This part closes the gear case beside each wheel of a toy, bears the wheel's 2.5 mm axle, and ties the case to the leg shell; one shape must serve left and right, 200,000 a year. Taking the axle's axis and the case's rim as datum, 2 mm gear pins stand 12.5 and 24 mm above the axle and end 2.95 mm out, the motor's 2 mm shaft stands 31.4 mm up and 5.2 mm to one side and ends 3.5 mm out, gears and the axle's 4 mm collar reach 1.7 mm out, and 2 mm screws enter the case 14.2 mm to each side at 2.5 mm up and centrally at 40.6 mm. The wheel, 42.7 mm across its tread once the tyre is stretched on, begins 4.5 mm out and is hollow for its first 2 mm between 5.4 and 32.6 mm across; the leg has 4.8 mm sockets 7 mm to each side at 29 mm up, with floors 8.5 mm out and a 2.6 mm screw through one of them, and the wheel may carry 4 N at 8.5 mm out, against an inner bearing 4.7 mm inside the rim.

Only 4.5 mm lies between rim and wheel, so the lid is a flat tray 3.8 mm high, with a 1.5 mm roof and raised spots only where shafts need them.

- **Axle bearing:** the load here is 4 x 13.2 / 7.5 = 7 N. On a 2.65 mm bore about 1.95 mm long that is 1.4 MPa, so greased acetal can run on the steel without a bush.
- **Blisters:** they rise to 5 mm over the pins and the motor's shaft. The one 24 mm up is only 3.8 mm across, which leaves about 0.8 mm to the tread. The lower one stands inside the wheel's hollow rim.
- **Gear faces:** round pads end 0.15 mm from the gears and the axle's collar.
- **Posts:** two, 4.8 mm at the root, with a rib between them, enter the leg's sockets. Both have a 2.1 mm pilot, because the leg's screw meets a different one on each side.

The model, in build123d:

```python
"""Gear lid. Its two posts stand in sockets of the leg, whose screw goes into one of them. Blisters take the ends of the pins and of the motor's shaft.

Y points up and Z out toward the wheel; the axle's axis is at X = 0, Y = 21, and the case's rim at Z = 32.5."""

import math
from itertools import accumulate
from build123d import *

THIN = 1.5
DRAFT = 1.0
LARGE = dict(d=2.6, pilot=2.1, clear=2.8, head=5.2, boss=5.2)
SMALL = dict(d=2.0, pilot=1.6, clear=2.2, head=4.2, boss=4.2)
AXLE = (0, 21)
SHIN = (7, 50)
SHIN_SEAT = 41
MODULE = 0.5
STAGES = [(10, 40), (10, 36), (8, 28)]
MOTOR_LEAN = 35  # the last stage leans, so that the two motors' rear bearings and shaft ends pass each other
CENTRES = [MODULE * sum(stage) / 2 for stage in STAGES]
SHAFTS = [(AXLE[0], z) for z in accumulate(CENTRES[:2], initial=AXLE[1])]
SHAFTS += [(AXLE[0] + CENTRES[2] * math.sin(math.radians(MOTOR_LEAN)), SHAFTS[2][1] + CENTRES[2] * math.cos(math.radians(MOTOR_LEAN)))]
MOTOR_FACE = 26.6
CASE_SPLIT = 32.5
LID_TOP = 36.3
BLISTER_TOP = 37.5
BLISTERS = (4.6, 3.8, 4.6)  # across; the middle one stands next to the tread
PIN_LENGTH, PIN_FLOOR, PIN_PLAY = 8, 27.45, 0.55  # ISO 2338, up to 0.25 over length
INNER_GEARS, OUTER_GEARS = (29.1, 31.6), (31.9, 34.2)
CASE_OUTLINE = [(-12.3, 8.7, 12), (12.3, 8.7, 12), (12.3, 37, 6), (9.6, 46, 6), (9.6, 59.6, 6), (-9.6, 59.6, 6), (-9.6, 46, 6), (-12.3, 37, 6)]
CASE_SCREWS = [(-14.2, 23.5), (14.2, 23.5), (0, 61.6)]
LID_POSTS = [(way * SHIN[0], SHIN[1]) for way in (1, -1)]
POST_D, POST_MOUTH = 4.8, 38.6  # the lid's posts, and where they enter their sockets in the leg
AXLE_D = 2.5
PIN_D = 2.0
MOTOR_SHAFT = 9.4


def lean(depth, draft=DRAFT):
    return abs(depth) * math.tan(math.radians(draft))


def shrunk(points, by):
    """A closed outline with every side moved inward; corner radii are carried along."""
    turn = math.copysign(1, sum(a[0] * b[1] - b[0] * a[1] for a, b in zip(points, points[1:] + points[:1])))
    moved = []
    for before, here, after in zip(points[-1:] + points, points, points[1:] + points[:1]):
        a, b = (Vector(q[0] - p[0], q[1] - p[1]).normalized() for p, q in ((before, here), (here, after)))
        shift = Vector(-a.Y - b.Y, a.X + b.X) * (turn * by / (1 + a.dot(b)))
        radius = [r - by * turn * math.copysign(1, a.cross(b).Z) for r in here[2:]]
        moved.append((here[0] + shift.X, here[1] + shift.Y, *radius))
    return moved


def loop(points, z):
    """A closed wire at height z through corners (x, y) or (x, y, radius)."""
    ends, edges = [], []
    for before, here, after in zip(points[-1:] + points, points, points[1:] + points[:1]):
        corner = Vector(here[0], here[1], z)
        a, b = ((Vector(p[0], p[1], z) - corner).normalized() for p in (before, after))
        half, radius = math.radians(a.get_angle(b)) / 2, sum(here[2:])
        run = radius / math.tan(half) if radius else 0
        ends.append((corner + a * run, radius and corner + (a + b).normalized() * radius * (1 / math.sin(half) - 1), corner + b * run, radius))
    for (start, middle, end, radius), following in zip(ends, ends[1:] + ends[:1]):
        edges += ([Edge.make_three_point_arc(start, middle, end)] if radius else []) + [Edge.make_line(end, following[0])]
    return Wire(edges)


def prism(points, z0, z1, draft=DRAFT, on=Plane.XY):
    """The outline at z0, carried to z1 and narrowing by the draft."""
    return Solid.make_loft([on * loop(points, z0), on * loop(shrunk(points, lean(z1 - z0, draft)), z1)], ruled=True)


def oblong(x0, x1, y0, y1, *radius):
    return [(x0, y0, *radius), (x1, y0, *radius), (x1, y1, *radius), (x0, y1, *radius)]


def post(at, d, z0, z1, draft=DRAFT, on=Plane.XY):
    """A round boss or core pin, d across at z0, narrowing toward z1 by the draft."""
    foot = on * Plane((*at, z0), x_dir=(0.6, 0.8, 0), z_dir=(0, 0, z1 - z0)).location
    length = abs(z1 - z0)
    return Solid.make_cone(d / 2, d / 2 - lean(length, draft), length, Plane(foot)) if draft else Solid.make_cylinder(d / 2, length, Plane(foot))


def bearing_holes(z0, z1, pin_end):
    """The axle's bore and the blind seats of the two gear pins."""
    return [post(AXLE, AXLE_D + 0.15, z0 - 1, z1 + 1, 0)] + [post(at, PIN_D + 0.04, (INNER_GEARS[0] + OUTER_GEARS[1]) / 2, pin_end, 0) for at in SHAFTS[1:3]]


outline = shrunk(CASE_OUTLINE, lean(CASE_SPLIT - MOTOR_FACE))
with BuildPart() as lid:
    add(prism(outline, CASE_SPLIT, LID_TOP))
    add([post(at, SMALL["boss"] + 0.8, CASE_SPLIT, CASE_SPLIT + THIN, 0) for at in CASE_SCREWS] + [post(at, POST_D, LID_TOP - 1, SHIN_SEAT) for at in LID_POSTS])
    add([post(at, d, LID_TOP - 1, BLISTER_TOP) for at, d in zip(SHAFTS[1:], BLISTERS)])
    add(prism(oblong(-SHIN[0], SHIN[0], SHIN[1] - 0.8, SHIN[1] + 0.8), LID_TOP - 1, POST_MOUTH - 0.3))
    add(prism(shrunk(outline, 1.1), CASE_SPLIT - 1, LID_TOP - THIN), mode=Mode.SUBTRACT)
    add([post(at, 4.6, LID_TOP - 1, OUTER_GEARS[1] + 0.15, 0) for at in SHAFTS[:3]])
    add(bearing_holes(OUTER_GEARS[1], LID_TOP, PIN_FLOOR + PIN_LENGTH + PIN_PLAY), mode=Mode.SUBTRACT)
    add([post(SHAFTS[3], 2.6, CASE_SPLIT, MOTOR_FACE + MOTOR_SHAFT + 0.55, 0)] + [post(at, LARGE["pilot"], LID_TOP - 2, SHIN_SEAT + 1, 0) for at in LID_POSTS], mode=Mode.SUBTRACT)
    add([post(at, SMALL["clear"], CASE_SPLIT - 1, LID_TOP, 0) for at in CASE_SCREWS] + [post(at, SMALL["head"] - 0.2, CASE_SPLIT + THIN, LID_TOP + 1, 0) for at in CASE_SCREWS],
        mode=Mode.SUBTRACT)

result = lid.part
```
